A control cabinet of up to 250 kg rolls on four castors. I need its bottom: a floor with low side walls that the rest of the housing is built on.

Measure from the middle of the cabinet's front face and from the shop floor. The underside is at 95 mm. The front and back sheets of the housing have their inner faces 2 and 923 mm deep. Their lower corners are yours to match. Removable side panels stand flush at ±322 mm and begin at 238 mm height. They must not rub on this part.

The castors have M10 stems at ±185 mm across, 70 and 855 mm deep. Inside, two steel bars 60 mm wide and 12 mm thick run from front to back above the stems, are welded to this part and take their threads. Indoor floor with cables and thresholds. Quantity: 300 a year.

The two bars keep the wheel loads from bending this sheet. Their welds must reach its front and back edges, where the housing presses the sheet down and away from the bars. Each stem draws its castor up against the bar above with the floor clamped between. The housing's weight enters the tub at its front and back edges, about 70 mm from the stems. That lets the tub be 2 mm DC01, although about 610 N stands on each wheel. When a cable or threshold lifts one wheel, it and the one diagonally opposite can carry nearly everything, about 1230 N each. Over 68 mm that puts 70 MPa into a 60 x 12 mm bar at its M10 hole, where 50 mm of the width is left, and mild steel yields at 235 MPa.

It is one U-shaped piece, laser-cut and bent: 644 mm wide outside and 921 mm long, so it fits between the front and back sheets and can be welded to both.

The lower corners have a 60 mm radius. The floor and both walls are then one strip with no seam at the bottom, and the sides have no sharp edge at ankle height. At front and back this part ends behind the housing's sheets, whose own lower edges stay square, so those must be deburred before painting.

The walls stop at 236 mm. That leaves a 2 mm gap below the side panels, so they come off without scraping paint. Four 11 mm holes pass the M10 stems with 0.5 mm of play all round.

The part in CadQuery (millimetres):

```python
"""Cabinet tub."""

import cadquery as cq

SHEET = 2
CLEAR = {3: 3.4, 4: 4.5, 5: 5.5, 6: 6.6, 8: 9, 10: 11, 12: 13.5}


def grid(us, vs):
    return [(u, v) for u in us for v in vs]


def pair(half, middle=0):
    return (middle - half, middle + half)


DOOR_GAP = 2
CABINET_HALF = 322
CABINET_DEEP = 925
CABINET_Z = (95, 1490)
TUB_R = 60
SIDE_PANEL_Z = (238, 1352)
CASTORS = grid(pair(185), (70, 855))

half, low, rim = CABINET_HALF, CABINET_Z[0], SIDE_PANEL_Z[0] - DOOR_GAP
length = CABINET_DEEP - 2 * SHEET

inside = (
    cq.Workplane("XY", origin=(0, SHEET, low + SHEET))
    .box(2 * (half - SHEET), length, rim - low - SHEET, centered=(True, False, False))
    .edges("|Y and <Z")
    .fillet(TUB_R - SHEET)
)
castor_holes = (
    cq.Workplane("XY", origin=(0, 0, low))
    .pushPoints(CASTORS)
    .circle(CLEAR[10] / 2)
    .extrude(SHEET)
)

result = (
    cq.Workplane("XY", origin=(0, SHEET, low))
    .box(2 * half, length, rim - low, centered=(True, False, False))
    .edges("|Y and <Z")
    .fillet(TUB_R)
    .cut(inside)
    .cut(castor_holes)
)
```
